- Central gear of a double-sided lapping machine. It turns five thin toothed carriers that hold the wafers.
- Heights are from its seat, a hub flange of 310 mm diameter with a 239.88 mm pilot, 13 high, and six M8 threads on a 280 mm circle.
- Carriers: 165 teeth, module 2, 20° pressure angle, 0.3 mm thick, on centres 335 mm from the axis. They lie on the lower plate at 20, and sink as that plate wears.
- The lower plate has a 375 mm bore round the gear and turns separately.
- Torque 215 N m either way, up to 28 rpm.
- Alumina slurry reaches the teeth all the time.
- One per machine, 60 machines a year.

A centre distance of 335 mm less the carrier's pitch radius of 165 leaves 170 mm, so the gear has 170 teeth. Its tips are 344 mm across and clear the plate's bore by 15.5 mm all round.

Wear governs the material. At full torque each carrier takes 215/0.17/5 = 253 N on an edge only 0.3 mm wide, in abrasive. The teeth are therefore hobbed in C45 and hardened; the bore is ground afterwards, so that hardening doesn't spoil the fit on the pilot. A forged ring as blank saves cutting some 10 kg out of the middle.

The gear is 30 mm thick although a carrier needs almost nothing. The carriers run 20 mm above its foot, and as the plate wears down they move onto fresh tooth. The six screw heads are sunk in 9 mm deep counterbores.

The part in build123d (millimetres):

```python
"""Sun gear."""

from math import acos, atan2, cos, degrees, hypot, pi, radians, sin, tan
from build123d import *

LEAD_IN = 1
SHOULDER_R = 0.8
BACKLASH = 0.05
SUN_PILOT_D = 240
WORK_MODULE = 2
SUN_COUNT = 170
GEAR_T = 30
SUN_BOLTS = (140, 6, 0)
GEAR_SCREW_SEAT = GEAR_T - 9
THREAD = {3: (3.4, 5.5, 2.5, 5.5, 2, 0.5), 4: (4.5, 7, 3, 7, 2.8, 0.7), 5: (5.5, 8.5, 4, 8, 3.5, 0.8), 6: (6.6, 10, 5, 10, 4, 1),
          8: (9, 13, 6, 13, 5.3, 1.25), 10: (11, 16, 8, 16, 6.4, 1.5), 12: (13.5, 18, 10, 18, 7.5, 1.75), 16: (17.5, 24, 14, 24, 10, 2),
          20: (22, 30, 17, 30, 12.5, 2.5), 24: (26, 36, 19, 36, 15, 3)}
CUT = Mode.SUBTRACT
CENTRE = [(0, 0)]


def polar(r, angle):
    return r * cos(radians(angle)), r * sin(radians(angle))


def circle_of(r, count, first=0, about=(0, 0)):
    return [(about[0] + x, about[1] + y) for x, y in (polar(r, first + 360 * k / count) for k in range(count))]


def boss(d, z0, z1, at=CENTRE, plane=Plane.XY, bore=0, mode=Mode.ADD):
    with BuildSketch(plane.offset(z0)) as sketch:
        with Locations(*at):
            Circle(d / 2)
            if bore:
                Circle(bore / 2, mode=CUT)
    extrude(sketch.sketch, z1 - z0, dir=plane.z_dir, mode=mode)


def drill(d, z0, z1, at=CENTRE, plane=Plane.XY):
    boss(d, z0, z1, at, plane, mode=CUT)


def clear(m, z0, z1, at=CENTRE, plane=Plane.XY, seat=None):
    """Clearance holes for screws of size m; counterbored from the level seat to z1."""
    drill(THREAD[m][0], z0, z1, at, plane)
    if seat is not None:
        drill(THREAD[m][1] + 2, seat, z1, at, plane)


def outline(points, plane=Plane.XY):
    """A closed sketch; a third number rounds that corner."""
    with BuildSketch(plane) as sketch:
        Polygon(*[p[:2] for p in points], align=None)
        for p in points:
            if len(p) == 3:
                fillet(sketch.vertices().sort_by_distance((p[0], p[1], 0))[0], p[2])
    return sketch.sketch


def turned(points, mode=Mode.ADD):
    """Revolves a half section of (radius, z) about z."""
    revolve(outline(points, Plane.XZ), Axis.Z, mode=mode)


def contour(z0, *steps, datum=0):
    """The line of a shaft or bore in steps of (diameter, up to z); small steps are ramps."""
    points = [(steps[0][0] / 2, z0 - datum)]
    for (d, z), (following, _) in zip(steps, steps[1:]):
        ramp = 1 if abs(d - following) <= 3 else 0
        points += [(d / 2, z - datum - ramp), (following / 2, z - datum + ramp)]
    return points + [(steps[-1][0] / 2, steps[-1][1] - datum)]


def lathed(outside, inside=0, lead=LEAD_IN):
    """A turned piece between two contours, or round a plain bore: square edges get a lead-in, square shoulders a radius."""
    if not isinstance(inside, list):
        inside = [(inside / 2, outside[0][1]), (inside / 2, outside[-1][1])]
    loop, points = outside + inside[::-1], []
    for before, p, after in zip(loop[-1:] + loop, loop, loop[1:] + loop[:1]):
        corner = Vector(*p[:2])
        back, on = Vector(*before[:2]) - corner, Vector(*after[:2]) - corner
        room = min(back.length, on.length)
        if len(p) == 3 or p[0] == 0 or abs(back.dot(on)) > 1e-6:
            points.append(p)
        elif on.cross(back).Z > 0:
            size = lead if room >= 4 * lead else lead / 2
            points += [tuple(corner + side.normalized() * size)[:2] for side in (back, on)]
        else:
            points.append((*p, SHOULDER_R))
    turned(points)


def gear_outline(module, teeth, turn=0, internal=False, hobbed=False):
    """20 degree involute teeth, one centred turn pitches from +x. For an internal gear it is the hole."""
    pitch_r = module * teeth / 2
    base_r = pitch_r * cos(radians(20))
    low, high, play = (1, 1.25, -BACKLASH) if internal else (1.25, 1, BACKLASH)

    def involute(r):
        angle = acos(min(base_r / r, 1))
        return r, (pi / 2 - play) / teeth + tan(radians(20)) - radians(20) - tan(angle) + angle

    def root(slope):  # traced by the hob's corner, of a quarter module's radius
        roll = module / tan(radians(slope))
        u, v = polar(module / 4, slope)
        return hypot(roll + u, pitch_r - module - v), pi / teeth - atan2(roll + u, pitch_r - module - v) + (roll - 0.18 * module) / pitch_r

    flank = [root(90), root(45), root(20)] if hobbed else [involute(pitch_r - low * module)]
    flank += [involute(pitch_r), involute(pitch_r + high * module)]
    flanks = [[polar(r, 360 * (k + turn) / teeth - side * degrees(half)) for r, half in flank[::side]] for k in range(teeth) for side in (1, -1)]
    edges = []
    for points, following in zip(flanks, flanks[1:] + flanks[:1]):
        edges += [Edge.make_three_point_arc(*points[k:k + 3]) for k in range(0, len(points) - 1, 2)]
        a, b = Vector(*points[-1]), Vector(*following[0])
        edges.append(Edge.make_three_point_arc(a, (a + b).normalized() * a.length, b) if hobbed else Edge.make_line(a, b))
    return Wire(edges)


def blank_d(module, count):
    """The rim just under the teeth."""
    return module * (count - 2.5) - 1


def teeth(module, count, z0, z1, turn=0):
    crown = Face(gear_outline(module, count, turn, hobbed=True), [Wire.make_circle(blank_d(module, count) / 2 - 2)])
    extrude(Pos(0, 0, z0) * crown, z1 - z0, dir=(0, 0, 1))


with BuildPart() as part:
    lathed(contour(0, (blank_d(WORK_MODULE, SUN_COUNT), GEAR_T)), SUN_PILOT_D)
    clear(8, 0, GEAR_T, circle_of(*SUN_BOLTS), seat=GEAR_SCREW_SEAT)
    teeth(WORK_MODULE, SUN_COUNT, 0, GEAR_T)

result = part.part
```
